Cools a vacuum pump's outlet duct. Datum: pump axis and inlet face; x along the outlet, y sideways, z towards the boiler, in mm.
- Cone: axis at z 990; 160 across from x 258 to 278, tapering to 139.7 at x 445.
- Elbow: 139.7 across, centreline radius 190, turning towards the inlet.
- Pipe: 139.7 across at x 635, from z 800 to 597. An oil baffle inside fills z 630 to 750.
- Supply: the tube starts at x 222, y 218.5, z 905.7, heading along x, in a 9.65 bore.
- Outlet: a socket on the pipe, 135° round from x towards y, at z 645. Its 9.65 side hole lies 9.5 off the pipe; the tube stops 6.5 from the socket's axis.
- 6 L/min, 6 bar, at most 0.8 bar lost.
- Tube lengths: 6 m at most.
- 60 a year.

A round tube lies well on a cone or a pipe but not on an elbow, which curves two ways. I therefore wind two groups and cross the elbow with a free run: 5.5 turns at 23 mm pitch on the cone, and 4 turns at 27 mm on the pipe, from z 765 to 657, round most of the baffle.

The winding radius shrinks along the cone in half-turn steps, so the tube follows the taper closely enough to solder. The loose bends have a 26 mm radius, 2.7 diameters, which soft copper takes without kinking.

The total is 5.5 m, so one piece does it with no splice. The end fittings call for 9.53 mm tube, and a 1 mm wall leaves a 7.53 mm bore. Water runs there at 2.2 m/s and should lose about 0.6 bar, a fifth more than in a straight tube because of the windings, which a flow test must confirm. The tube is tinned before soldering.

CAD program (build123d, mm):

```python
"""Foreline coil."""

from itertools import pairwise
from math import ceil, cos, degrees, radians, sin, sqrt, tan, tau
from build123d import *

WATER_A = -54
R_OUT = 275
FORE_R = 635
FORE_Z = 990
ELBOW_R = 190
PIPE_D = 139.7
CONE_D = 160
CONE_L = 187
CONE_LAND = 20
CONE_X, CONE_SLOPE = FORE_R - ELBOW_R, (CONE_D - PIPE_D) / 2 / (CONE_L - CONE_LAND)
TUBE_D = 12.7
TUBE_WALL = 0.8
SMALL_D = 9.53
SMALL_WALL = 1
TUBE_BEND = 26
SOLDER = 0.1
LIFT = TUBE_D / 2 + SOLDER
SMALL_LIFT = SMALL_D / 2 + SOLDER
COIL_A, COIL_Z = -68, 92.5
WIDE, CLOSE = 63.5, 38.1
COIL = [[(560, WIDE)], [(1080, WIDE)], [(1080, WIDE)], [(208, WIDE), (872, CLOSE)], [(1080, CLOSE)], [(568, CLOSE), (90, 5), (96, 107.9)]]
SPLICE_A = 0.43
LINK_L = 38
LINK_X = 218
LINK_GAP = 4
CONE_COIL_X, CONE_PITCH, CONE_HALVES, PIPE_COIL_Z, PIPE_PITCH, PIPE_TURNS, DRAIN_A = 287, 23, 11, 765, 27, 4, 135
SOCKET_CROSS = 9.5
TUBE_STOP = 6.5
CUT = Mode.SUBTRACT


def polar(r, angle, z=0):
    return Vector(r, 0, z).rotate(Axis.Z, angle)


class Run:
    """A tube's centre line, as feeds, turns and bends."""

    def __init__(self, start, aim, toward):
        self.at, self.heading = start, (aim - start).normalized()
        self.toward = self.across(toward - start)
        self.start, self.moves, self.edges = Plane(self.at, self.toward, self.heading), [], []

    def across(self, way):
        return (way - self.heading * way.dot(self.heading)).normalized()

    def feed(self, length):
        self.moves.append(("FEED", length))
        self.edges.append(Edge.make_line(self.at, end := self.at + self.heading * length))
        self.at = end

    def turn(self, point):
        toward = self.across(point - self.at)
        self.moves.append(("TURN", self.toward.get_signed_angle(toward, self.heading)))
        self.toward = toward

    def ahead(self, angle, r, pitch=0):
        """Place, heading and the way to the axis, so many degrees into a bend."""
        normal = self.heading.cross(self.toward)
        heading, toward = (v.rotate(Axis((0, 0, 0), normal), angle) for v in (self.heading, self.toward))
        return self.at + (self.toward - toward) * r + normal * pitch * angle / 360, heading, toward

    def bend(self, angle, r):
        self.moves.append(("BEND", angle, r))
        self.edges.append(Edge.make_tangent_arc(self.at, self.heading, self.ahead(angle, r)[0]))
        self.at, self.heading, self.toward = self.ahead(angle, r)

    def station(self, angle, r, pitch):
        place, heading, toward = self.ahead(angle, r, pitch)
        return place, (heading * tau * r + heading.cross(toward) * pitch).normalized()

    def wind(self, centre, *helices, ends=False):
        """Helices of (degrees, radius, pitch), drawn as pairs of tangent arcs."""
        self.turn(centre)
        stations = [(self.at, self.heading) if self.edges else self.station(0, *helices[0][1:])]
        for angle, r, pitch in helices:
            self.moves.append(("BEND", angle, r, pitch))
            blend, n = degrees(TUBE_D / r), ceil(angle / 100)
            stations += [self.station(blend + (angle - 2 * blend) * k / n, r, pitch) for k in range(n + 1)]
            self.at, self.heading, self.toward = self.ahead(angle, r, pitch)
        stations.append(self.station(0, r, pitch) if ends else (self.at, self.heading))
        for (a, u), (b, v) in pairwise(stations):
            chord, along = (b - a).length, (b - a).dot(u + v)
            middle = (a + b + (u - v) * chord**2 / (along + sqrt(along**2 + 2 * (1 - u.dot(v)) * chord**2))) / 2
            self.edges += [first := Edge.make_tangent_arc(a, u, middle), Edge.make_tangent_arc(middle, first % 1, b)]

    def lead(self, *points, r=TUBE_BEND):
        """Round each corner to the last point."""
        for corner, after in pairwise(points):
            angle = self.heading.get_angle(after - corner)
            self.feed((corner - self.at).length - r * tan(radians(angle / 2)))
            self.turn(after)
            self.bend(angle, r)
        self.feed((points[-1] - self.at).length)

    def tube(self, d=TUBE_D, wall=TUBE_WALL):
        with BuildPart() as p:
            with BuildSketch(Plane(self.start.origin, self.start.x_dir, self.edges[0] % 0)):
                Circle(d / 2)
                Circle(d / 2 - wall, mode=CUT)
            sweep(path=Wire(self.edges))
        return p.part


def socket_on(centre, r, angle, z, coil_r, coil_a, coil_z):
    """A water socket on a wall of radius r: its place, the tube's end in it, and the corner on the coil's tangent."""
    apart = radians(angle - coil_a)
    corner = centre + polar(coil_r, coil_a, coil_z) + polar((r + SOCKET_CROSS - coil_r * cos(apart)) / sin(apart), coil_a + 90)
    cross = centre + polar(r + SOCKET_CROSS, angle, z)
    side = (corner - cross).normalized()
    return Plane(centre + polar(r, angle, z), side, polar(1, angle)).location, cross + side * TUBE_STOP, corner


COIL_R, PIPE_COIL_R, PIPE_COIL_END = R_OUT + LIFT, PIPE_D / 2 + SMALL_LIFT, PIPE_COIL_Z - PIPE_TURNS * PIPE_PITCH
WATER_IN = socket_on(Vector(), R_OUT, WATER_A, COIL_Z, COIL_R, COIL_A, COIL_Z)
WATER_OUT = socket_on(Vector(FORE_R, 0), PIPE_D / 2, DRAIN_A, PIPE_COIL_END - 12, PIPE_COIL_R, 90, PIPE_COIL_END)


def on_cone(x):
    return PIPE_COIL_R + (CONE_X - x) * CONE_SLOPE


def coil_run(k):
    """Length k of the coil round the pump's body, whose end feeds this one: the first leaves the water inlet, the last points along the outlet duct."""
    before, last = sum(COIL[:k], []), k == len(COIL) - 1
    angle, z = COIL_A - sum(a for a, _ in before), COIL_Z + sum(a * pitch / 360 for a, pitch in before)
    (_, end, corner), first, centre = WATER_IN, polar(COIL_R, angle, z), Vector(0, 0, z)
    run = Run(first, first + polar(1, angle - 90), centre) if k else Run(end, corner, first)
    if not k:
        run.lead(corner, first)
    cuts = [0] * (len(COIL[k]) - 1) + [0 if last else SPLICE_A]  # leaves a gap of 2 mm at each splice of the body's coil
    run.wind(centre, *[(a - cut, COIL_R, -pitch) for (a, pitch), cut in zip(COIL[k], cuts)], ends=not last)
    if last:
        corner = run.at + run.heading * LINK_L
        run.lead(corner, Vector(LINK_X, corner.Y, corner.Z))
    return run


def foreline_run():
    _, end, corner = WATER_OUT
    before, first = coil_run(len(COIL) - 1), Vector(CONE_COIL_X, 0, FORE_Z - on_cone(CONE_COIL_X))
    start = Vector(LINK_X + LINK_GAP, before.at.Y, first.Z)
    run = Run(start, start + before.heading, first)
    run.lead(Vector(first.X, start.Y, first.Z), first)
    run.wind(Vector(CONE_COIL_X, 0, FORE_Z), *[(180, on_cone(CONE_COIL_X + CONE_PITCH * (k + 0.5) / 2), -CONE_PITCH) for k in range(CONE_HALVES)])
    past_elbow = [(-75, FORE_Z + 30), (50, FORE_Z - 140), (50, PIPE_COIL_Z), (0, PIPE_COIL_Z)]
    run.lead(run.at + (0, 38, 0), *[Vector(FORE_R + x, PIPE_COIL_R, z) for x, z in past_elbow])
    run.wind(Vector(FORE_R, 0, PIPE_COIL_Z), (PIPE_TURNS * 360, PIPE_COIL_R, -PIPE_PITCH))
    run.lead(corner, end)
    return run


result = foreline_run().tube(SMALL_D, SMALL_WALL)
```
